- Collects about 3 litres, or 3 kg, of wet leaves and sand in a pool robot; owners lift it out from above.
- Datum: the centre of the deck opening, at the deck's top. The opening is 197 x 137 mm, with a notch in its rear edge, 40 mm to the left, to fix which way round the basket goes.
- Inlet: an upright spout, 114 x 26 mm at its end, centred 22 mm left and 38 mm forward, ending 130 mm below the datum. Round its foot a soft gasket lies on a shoulder 140.9 mm down, 3.4 mm thick when pressed.
- 10 m³/h comes in there and must leave through 150 micron cloth.
- Dirt must not fall back; a rubber flap with two 2.9 mm screws closes the inlet.
- A carrying handle is riveted inside with 4 mm rivets.
- A frame under the lid presses the rim down.
- Pool water. 30,000 a year.

The basket wants much open area, a clean way out of the deck and a low price, so it is a moulded PP frame with the cloth welded over its windows.

It is 192 x 136 mm at the top and 140 mm deep. The walls are 2 mm thick and lean by 3.5°, so it lifts free at once and leaves its mould easily. Brim full it holds 3.0 litres. A flange, 2.5 mm thick, rests on the deck and puts the floor at the gasket.

The windows are 100 mm high and total about 500 cm². At 10 m³/h the water passes the cloth at 0.06 m/s. A 10 mm bar splits each long window.

A chimney, 18 mm high, fits over the spout, and the flap lies on its top. Two bosses beside it take the flap's screws. A rib on the rear wall passes only the deck's notch. One of two posts inside carries the folded handle.

CAD program (CadQuery, mm):

```python
"""Basket. The brief's datum lies at (0, -50, 9.5) here; x points left, y to the rear and z up."""

import math
import cadquery as cq

WALL = 2.5
DRAFT = 0.6
SMALL_PILOT = 2.3
SMALL_BOSS = 6.5
INLET_WIDTH, INLET_LENGTH, INLET_R, INLET_X, INLET_Y = 110, 22, 6, 22, -88  # off centre for the swirl
CHIMNEY_GROW = 2.8
BASKET_WIDTH, BASKET_LENGTH, BASKET_Y, BASKET_TOP, BASKET_DEPTH = 192, 136, -50, 12, 140
BASKET_FLOOR = BASKET_TOP - BASKET_DEPTH
BASKET_LEAN, BASKET_WALL, BASKET_FLANGE, BASKET_RIM = 3.5, 2, 6, 3
MESH_TOP = -20
MESH_BOTTOM = -120
CHIMNEY = 18
FLAP_SCREWS = (-35, 35)
KEY_X, KEY_REACH, KEY_FOOT = 40, 4.5, -15  # a rib that passes the deck one way round only
HANDLE_Z = 2.5
HANDLE_REACH = 63


def lean(length, angle=DRAFT):
    return abs(length) * math.tan(math.radians(angle))


def polar(radius, angle):
    return radius * math.cos(math.radians(angle)), radius * math.sin(math.radians(angle))


def rounded(width, length, radius, at=(0, 0)):
    sketch = cq.Sketch().rect(width, length)
    if radius > 0:
        sketch = sketch.vertices().fillet(radius)
    return sketch.moved(cq.Location((at[0], at[1], 0)))


def lofted(*sections, on=cq.Plane.XY()):
    """Through sections (outline, height)."""
    outlines = [outline.moved(cq.Location((0, 0, height))) for outline, height in sections]
    solid = cq.Workplane("XY").placeSketch(*outlines).loft(ruled=True)
    return cq.Workplane(obj=solid.val().moved(on.location))


def pad(width, length, radius, start, end, at=(0, 0), draft=DRAFT, on=cq.Plane.XY()):
    """A block that has its size at start and narrows by its draft toward end; a negative draft widens it."""
    d = lean(end - start, draft)
    far = rounded(width - 2 * d, length - 2 * d, max(radius - d, 0.2) if radius else 0, at)
    return lofted((rounded(width, length, radius, at), start), (far, end), on=on)


def spun(*points, at=(0, 0)):
    """A section (radius, height) turned about the vertical through a point."""
    return (
        cq.Workplane("XZ", origin=(at[0], at[1], 0))
        .polyline(points)
        .close()
        .revolve(360, (0, 0, 0), (0, 1, 0))
    )


def peg(diameter, start, end, at=(0, 0), draft=DRAFT):
    return spun((0, start), (diameter / 2, start), (diameter / 2 - lean(end - start, draft), end), (0, end), at=at)


def pilot(mouth, way, at, depth, diameter):
    """A cored hole with a lead-in, for a thread-forming screw."""
    r, slope = diameter / 2, lean(depth / 2)
    section = [(0, -1), (r + 0.45, -1), (r + 0.45, 0), (r + slope, 0.5), (r - slope, depth), (0, depth)]
    return spun(*((x, mouth + way * z) for x, z in section), at=at)


BAY_TOP = BASKET_TOP - WALL
FLAP_Z, FLAP_Y = BASKET_FLOOR + CHIMNEY, INLET_Y + INLET_LENGTH / 2 + CHIMNEY_GROW + 9


def basket_body(inset, past=0):
    grow = 2 * (lean(past, BASKET_LEAN) - inset)
    return pad(
        BASKET_WIDTH + grow, BASKET_LENGTH + grow, 13.5 - inset,
        BASKET_TOP + past, BASKET_FLOOR + inset, (0, BASKET_Y), BASKET_LEAN,
    )


def chimney(wall, past=0):
    grow = CHIMNEY_GROW + wall
    return pad(
        INLET_WIDTH + 2 * grow, INLET_LENGTH + 2 * grow, INLET_R + grow,
        BASKET_FLOOR - past, FLAP_Z + past, (INLET_X, INLET_Y), 1,
    )


def basket_wall(turn):
    """An upright plane at the top edge of the front, left, rear or right wall."""
    x, y = polar(1, turn - 90)
    origin = (x * BASKET_WIDTH / 2, BASKET_Y + y * BASKET_LENGTH / 2, BASKET_TOP)
    return cq.Plane(origin=origin, xDir=(-y, x, 0), normal=(x, y, 0))


def mesh_outline(size, grow):
    half = size / 2 - 16.5 + grow
    return rounded(2 * half, MESH_TOP - MESH_BOTTOM + 2 * grow, 3, (0, (MESH_TOP + MESH_BOTTOM) / 2 - BASKET_TOP))


flange = (
    cq.Workplane("XY", origin=(0, BASKET_Y, BAY_TOP))
    .rect(BASKET_WIDTH + 2 * BASKET_FLANGE + 2, BASKET_LENGTH + 2 * BASKET_FLANGE)
    .extrude(WALL)
    .edges("|Z")
    .fillet(12)
)
basket = basket_body(0).union(flange)

for side in (-1, 1):  # low rims at both ends, inside the lid's frame
    rim = pad(BASKET_WIDTH, BASKET_LENGTH, 13.5, BASKET_TOP, BASKET_TOP + BASKET_RIM, (0, BASKET_Y))
    end = pad(40, 200, 0, BASKET_TOP, BASKET_TOP + BASKET_RIM, (side * BASKET_WIDTH / 2, BASKET_Y), 20)
    basket = basket.union(rim.intersect(end))

basket = basket.cut(basket_body(BASKET_WALL, BASKET_RIM + 1))
basket = basket.union(chimney(BASKET_WALL))
for x in FLAP_SCREWS:
    basket = basket.union(peg(SMALL_BOSS, FLAP_Z, BASKET_FLOOR + 1, (INLET_X + x, FLAP_Y), -DRAFT))
basket = basket.cut(chimney(0, 1))
for x in FLAP_SCREWS:
    basket = basket.cut(pilot(FLAP_Z, -1, (INLET_X + x, FLAP_Y), CHIMNEY - 2, SMALL_PILOT))

for turn, size in ((0, BASKET_WIDTH), (90, BASKET_LENGTH), (180, BASKET_WIDTH), (270, BASKET_LENGTH)):
    wall = basket_wall(turn)
    window = lofted((mesh_outline(size, 0.1), 0), (mesh_outline(size, -0.1), -12), on=wall)
    window = window.cut(basket_body(BASKET_WALL + 0.3))
    if size == BASKET_WIDTH:
        window = window.cut(pad(10, 3 * BASKET_DEPTH, 0, -13, 1, on=wall))
    basket = basket.cut(window)

for side in (-1, 1):  # the handle lies on either of these
    rest = pad(3.6, 8, 0, HANDLE_Z - 4, BASKET_FLOOR + 1, (0, BASKET_Y + side * (HANDLE_REACH + 2.3)), -DRAFT)
    basket = basket.union(rest.intersect(basket_body(1)))

rear = BASKET_Y + BASKET_LENGTH / 2
key = (
    cq.Workplane("YZ")
    .polyline([
        (rear - 3, BAY_TOP + 1),
        (rear - 3, KEY_FOOT),
        (rear + KEY_REACH - 1.5, KEY_FOOT),
        (rear + KEY_REACH - 0.3, KEY_FOOT + 2),
        (rear + KEY_REACH, BAY_TOP + 1),
    ])
    .close()
    .extrude(2 * KEY_X)
    .intersect(pad(2.4, 40, 0, BAY_TOP + 1, KEY_FOOT, (KEY_X, rear)))
    .cut(basket_body(BASKET_WALL / 2))
)
basket = basket.union(key)

for side in (-1, 1):
    basket = basket.cut(cq.Workplane("YZ", origin=(side * 90, BASKET_Y, HANDLE_Z)).circle(2).extrude(side * 10))

result = basket
```
